The forearm of a robot links its elbow to its wrist and hides the cable between them. Distances run along the tube from the elbow axis; the wrist axis is at 383 mm.
- Elbow: a 92 mm bore, open from 65 mm to its face at 79 mm, 104 mm across outside. Twelve countersunk holes for radial M4 × 12 screws lie at 73.5 mm.
- Wrist housing: a 72 mm spigot from 314 mm to its shoulder at 327 mm, 80 mm across outside. It has twelve radial M3 threads at 322.5 mm.
- The wrist must come off from outside, without turning any joint.
- Peak bending is 200 N m at the elbow, falling to about 90 N m at the wrist end. The load sits to one side of the tube, which adds up to about 75 N m of twist.
- A 3.5 mm harness with a plug of 11 × 21.5 mm passes through.
- Splashes and dust, IP54.
- 500 are needed a year.

Two accurate seats have to stay in line over 261 mm. I turn the whole part from thick extruded 6061-T6 tube and anodise it. Welded-on ends would lose their temper and need turning afterwards anyway.

The body is 80 mm outside and 71 mm inside. At 200 N m its section modulus of 19,100 mm³ gives 10.5 MPa. At the elbow it flares to 104 mm to meet the neighbour, with a 4 mm radius at the root of the flare. The spigot there has a 7.5 mm wall for the M4 threads.

At the wrist the tube is the outer part, so it carries the countersinks. They lie in a recess 9 mm wide and 1 mm deep for a flush cover band. That leaves 3 mm of wall, enough for the 1.9 mm deep screw heads. With the heads' full width taken out, 90 N m gives about 11 MPa.

The model, in FreeCAD:

```python
"""Forearm tube."""

import FreeCAD as App
import Part
from FreeCAD import Vector
from math import cos, dist, radians, sin


class Joint:
    def __init__(self, r, at, band, fit_r, screw, screws):
        self.r = r
        self.at = at
        self.band = band
        self.fit_r = fit_r
        self.screw = screw
        self.screws = screws


FOREARM = 383
SPIGOT_SLIP = 0.01
LEAD_IN, EDGE = 0.5, 0.3  # chamfers
SPIGOT_WALL = 7.5
CLEAR = {2: 2.4, 3: 3.4, 4: 4.5, 5: 5.5, 8: 9}
SUNK_HEAD = {3: (6.72, 2), 4: (8.96, 2.5)}  # ISO 10642: head, key
ELBOW_JOINT = Joint(r=52, at=79, band=11, fit_r=46, screw=(4, 12), screws=12)
WRIST_JOINT = Joint(r=40, at=65, band=9, fit_r=36, screw=(3, 10), screws=12)
BAND_RECESS = 1
SPIGOT = 13
SUNK = 0.2
FORE_FLARE = 14
FLARE_RIM = 3
FLARE_ROOT = 4
FORE_BORE_R = 35.5


def chamfered(points):
    """A closed outline; a point with a third value is a corner chamfered by so much."""
    out = []
    for before, point, after in zip(points[-1:] + points, points, points[1:] + points):
        here = point[:2]
        if len(point) == 2:
            out.append(here)
        else:
            out += [tuple(a + (b - a) * point[2] / dist(here, other[:2]) for a, b in zip(here, other)) for other in (before, after)]
    return out


def section(points):
    """The half section (r, z) of a round piece, ready to revolve about Z."""
    outline = [Vector(r, 0, z) for r, z in chamfered(points)]
    return Part.Face(Part.makePolygon(outline + outline[:1]))


def radial(count):
    """Directions outward from the Z axis."""
    angles = [radians(360 * (k + 0.5) / count) for k in range(count)]
    return [Vector(cos(a), sin(a), 0) for a in angles]


def blend(part, radius, *corners):
    """Rounds the edges of a turned piece at these corners (r, z) of its section."""
    edges = [e for e in part.Edges if isinstance(e.Curve, Part.Circle)
             and any(dist((e.Curve.Radius, e.Curve.Center.z), corner) < 0.01 for corner in corners)]
    return part.makeFillet(radius, edges)


def sunk_holes(part, joint, z):
    """Countersunk holes in the outer part of a tube joint."""
    d, seat = joint.screw[0], joint.r - BAND_RECESS
    head = SUNK_HEAD[d][0] + 2 * SUNK
    top, depth, sink = seat + 0.1, seat - joint.fit_r + 0.6, (head - d) / 2 + 0.1
    centre = Vector(0, 0, z)
    for out in radial(joint.screws):
        hole = Part.makeCylinder(CLEAR[d] / 2, depth, centre + out * (top - depth), out)
        countersink = Part.makeCone(d / 2, head / 2 + 0.1, sink, centre + out * (top - sink), out)
        part = part.cut(hole).cut(countersink)
    return part


def radial_threads(part, joint, z):
    depth = SPIGOT_WALL + 3
    for out in radial(joint.screws):
        part = part.cut(Part.makeCylinder(joint.screw[0] / 2, depth, Vector(0, 0, z) + out * (joint.fit_r - depth), out))
    return part


WRIST_SHOULDER = WRIST_JOINT.at - WRIST_JOINT.band


def flared_end(joint, tube_r, bore_r, flare):
    """From the bore round the spigot and up the flare to the tube's outside."""
    tip, r = joint.at - SPIGOT, joint.fit_r - SPIGOT_SLIP
    inside = joint.fit_r - SPIGOT_WALL
    return [(bore_r, joint.at + flare - FLARE_RIM), (inside, joint.at + FLARE_RIM), (inside, tip, LEAD_IN), (r, tip, LEAD_IN), (r, joint.at),
            (joint.r, joint.at, EDGE), (joint.r, joint.at + FLARE_RIM), (tube_r, joint.at + flare)]


def forearm_tube_section():
    joint = WRIST_JOINT
    tip, band = FOREARM - WRIST_SHOULDER, FOREARM - joint.at
    return flared_end(ELBOW_JOINT, joint.r, FORE_BORE_R, FORE_FLARE) + [
        (joint.r, band, EDGE), (joint.r - BAND_RECESS, band), (joint.r - BAND_RECESS, tip), (joint.fit_r, tip, LEAD_IN),
        (joint.fit_r, tip - SPIGOT - 1), (FORE_BORE_R, tip - SPIGOT - 2)]


part = section(forearm_tube_section()).revolve(Vector(0, 0, 0), Vector(0, 0, 1), 360)
part = blend(part, FLARE_ROOT, (WRIST_JOINT.r, ELBOW_JOINT.at + FORE_FLARE))
part = radial_threads(part, ELBOW_JOINT, ELBOW_JOINT.at - ELBOW_JOINT.band / 2)
part = sunk_holes(part, WRIST_JOINT, FOREARM - WRIST_JOINT.at + WRIST_JOINT.band / 2)

result = part
Part.show(result)
```
